- Carries the turning output of a hollow robot joint, and leads cables back through its motor.
- Datum: output face at z = 0, z toward the motor; mm.
- Reducer: face at z = 6, centring recess 58 × 2.2, twelve M2.5 threads on a 64.8 circle.
- Two bearings, 12 × 18 × 4, sit in the spinning motor shaft at z = 9 to 13 and 66.5 to 70.5. Between them the shaft's bore is 13.
- An encoder magnet of bore 12 sits at the far end, up to z = 72.5.
- The leads need a passage of 10.
- The next link either bolts to the face, with twelve M3 on a 52 circle and two 4 mm dowels on a 50 circle, 120° apart, or slips over the rim with a 72 bore and twelve radial M3 at z = 3.
- Torque 60 N m, peak 96 N m. 500 a year.

Both bearings must run true to the reducer, so I turn disc and stem as one piece of 6061, with bearing seats, pilot and bore in one chucking.

A 10 mm passage inside 12 mm bearings leaves a 1 mm stem wall. Only the front seat is tight. Both bearings go on from the far end. The rear seat is 0.03 mm under size and the stem between the seats is 11.8 mm, so the front bearing slides freely until it reaches its own seat. The rear one follows, and retaining compound holds it.

The rim is 6 mm thick and takes the counterbored M2.5 screws. The link's M3 threads and dowels lie further in, over the 2 mm pilot, where there are 8 mm for blind holes. The dowels take the torque as a couple, over the 50 × sin 60° = 43.3 mm between them. At peak, each carries 96 / 0.0433 = 2,217 N. Over 4 × 4.1 mm of aluminium, clear of the pin's chamfer, that is 135 MPa, which 6061-T6 bears.

The radial threads stand midway between the axial screws, 15° from each, so the holes never meet.

CAD program (FreeCAD, mm):

```python
"""Output flange L."""

import math
import FreeCAD as App
import Part
from FreeCAD import Vector

UP = Vector(0, 0, 1)
DOWN = Vector(0, 0, -1)
PITCH = {3: 0.5}
TAP_DRILL = {3: 2.5}
CLEARANCE = {2.5: 2.9}
COUNTERBORE = {2.5: 5}
PLAY = 0.04
DOWEL_FIT = 0.01
LEAD = 0.4  # lead-in chamfer


def polar(r, degrees, z=0):
    return Vector(r * math.cos(math.radians(degrees)), r * math.sin(math.radians(degrees)), z)


def bolt_circle(d, z, out, count=6, start=0):
    return [(polar(d / 2, start + k * 360 / count, z), out) for k in range(count)]


def radial(r, z, count, start=30):
    return [(polar(r, start + k * 360 / count, z), polar(1, start + k * 360 / count)) for k in range(count)]


FLANGE_T, PILOT_H = 6, 2
FLANGE_SCREW_Z = 3  # radial screws, under a band
SHAFT_START, THIN_BEARING_W, BULKHEAD_T = 9, 4, 5
WINDING_H = 1.5
BRAKE_H = 9
STEM_RELIEF, STEM_SLIP = 0.2, 0.03  # under the stem's size: between its bearings, and at the rear seat

d = 72
barrel_d = 84
reducer_end = 26
stack = 18
stem_d = 12
cable_bore = 10
radial_count = 12
output_count = 12
BAND_T = 1
WEB_T = 3.5

stator_d = d - 14  # also the pilots and the chambers
bolt_d = d - 7.2  # leaves 1.08 of the rim outside a counterbore
stator_end = reducer_end + BULKHEAD_T + WINDING_H + stack + WINDING_H
chamber = stator_end + 1 + BULKHEAD_T
encoder = chamber + BRAKE_H
shaft_end = encoder + 3.5
stem_end = encoder + 5.5


def turned(steps):
    """A revolve about z from corners (diameter, z) or (diameter, z, chamfer)."""
    corners = [Vector(s[0] / 2, 0, s[1]) for s in steps]
    profile = []
    for k, (step, at) in enumerate(zip(steps, corners)):
        if len(step) == 3:
            for other in (corners[k - 1], corners[(k + 1) % len(corners)]):
                way = other - at
                profile.append(at + way * (step[2] / way.Length))
        else:
            profile.append(at)
    face = Part.Face(Part.makePolygon(profile + profile[:1]))
    solid = face.revolve(Vector(0, 0, 0), UP, 360)
    if solid.Volume < 0:
        solid.reverse()
    return solid


def at_seats(solid, seats):
    """Copies of a solid, with its z axis along the way out of each seat."""
    return [solid.transformed(App.Placement(at, App.Rotation(UP, out)).toMatrix()) for at, out in seats]


def clear_for(size, grip, seats, sink):
    """Clearance holes over the grip, with counterbores; sink is how deep the heads lie."""
    hole, head, floor = CLEARANCE[size], COUNTERBORE[size], -grip - 0.3
    return at_seats(turned([(0, floor), (hole, floor), (hole, 0), (head, 0), (head, sink), (0, sink)]), seats)


def tap_for(size, length, grip, seats):
    """Tapped holes beyond the grip: blind with the drill's run-out."""
    core, top = TAP_DRILL[size], 0.2 - grip
    end = -(length + 1.5 * PITCH[size] + 0.1)
    floor = end - 1.5 * PITCH[size] - 0.1
    return at_seats(turned([(0, floor - 0.3 * core), (core, floor), (core, end), (size, end), (size, top), (0, top)]), seats)


def seat_for(size, length, grip, seats):
    """Blind reamed holes that hold dowels."""
    bore, drill, floor, top = size - DOWEL_FIT, size - 0.2, -length, 0.2 - grip
    return at_seats(turned([(0, floor - 0.6 - 0.3 * drill), (drill, floor - 0.6), (drill, floor), (bore, floor), (bore, top), (0, top)]), seats)


def make_output_flange():
    """Carries the next link; its hollow stem takes the leads back through the motor. Only the front bearing's seat is tight."""
    pilot, hub, relief, slip = stator_d - PLAY, stem_d + 1.6, stem_d - STEM_RELIEF, stem_d - STEM_SLIP
    front, rear = SHAFT_START + THIN_BEARING_W, shaft_end - THIN_BEARING_W - 0.5
    flange = turned([
        (cable_bore, 0, LEAD), (d - PLAY, 0, LEAD), (d - PLAY, FLANGE_T, LEAD),
        (pilot, FLANGE_T), (pilot, FLANGE_T + PILOT_H, LEAD), (hub, FLANGE_T + PILOT_H),
        (hub, SHAFT_START), (stem_d, SHAFT_START), (stem_d, front), (slip, front + 1),
        (relief, front + 1), (relief, rear), (slip, rear), (slip, stem_end, 0.3),
        (cable_bore, stem_end, 0.3),
    ])

    spline_grip = 2.8
    spline_seats = bolt_circle(bolt_d, FLANGE_T - spline_grip, DOWN, 12, 15)
    output_seats = bolt_circle(d - 20, -WEB_T, DOWN, output_count, 30 - 180 / output_count)
    # they carry the torque, and fit one way only
    dowel_seats = bolt_circle(d - 22, -WEB_T, DOWN, 3, 90 - 360 / output_count)[:2]
    radial_seat = barrel_d / 2 - BAND_T - 0.1

    holes = clear_for(2.5, spline_grip, spline_seats, FLANGE_T - spline_grip)
    holes += tap_for(3, 8, WEB_T, output_seats)
    holes += seat_for(4, 8, WEB_T, dowel_seats)
    holes += tap_for(3, 10, radial_seat - d / 2, radial(radial_seat, FLANGE_SCREW_Z, radial_count))
    return flange.cut(holes)


result = make_output_flange()
Part.show(result)
```
